A small measuring cell holds liquid in a slot between two upright opaque walls, with a window over the front and another over the back. This part closes the slot at the bottom and sets the distance between the walls.

Taking the cell's foot as zero height:

- The walls stand 2 mm apart and start at the foot. At 37.5 mm up, their gap must still be within 0.05 mm of 2 mm.
- The windows' inner faces are 10 mm apart.
- A light beam passes through the liquid, and its lower edge comes down to 3.5 mm. The liquid must start below that, and no light may pass underneath it.
- The neighbours expand by about 0.5 millionths per kelvin, and all joints are permanent and leak-tight.
- It meets water, ethanol, dilute bleach and steam at 121 °C, and may leach nothing.
- 5,000 are needed a year.

The part is a floor, a spacer and a light stop at once, and a plain block does all three. I make it in solid black quartz glass, which stops the light, matches the neighbours' expansion and can be fused to them without glue.

Its thickness is the slot's width, 2 mm, and its length is the 10 mm between the windows. The height is my choice. At 2.5 mm the liquid starts 1 mm below the beam, and each wall gets a seam of 10 × 2.5 = 25 mm² to sit against.

The block is sliced from bar, and its two seams are lapped parallel between two plates and polished. One minute of arc of error moves a wall by 0.01 mm at 37.5 mm up. With ±0.01 mm on the thickness, the gap stays within about 0.02 mm. The top is polished as well, because the sample wets it. The two ends must seal against the windows, so once the block is fused between the walls, they are ground, lapped and polished to the 10 mm as one with the walls' edges. Any step or groove would spoil a seam or trap liquid, so there are none.

CAD program (CadQuery, mm):

```python
"""Floor block. Opaque floor that spaces the black walls; its two seams are lapped parallel."""

import cadquery as cq

PATH = 10  # between the windows: the block's length
SLOT = 2  # width of the sample chamber
FLOOR = 2.5  # foot to the chamber's floor
STANDING = (True, False, False)  # drawn lying on one seam, with the foot at y = 0 and the height along y

block = cq.Workplane("XY").box(PATH, FLOOR, SLOT, centered=STANDING)

result = block
```
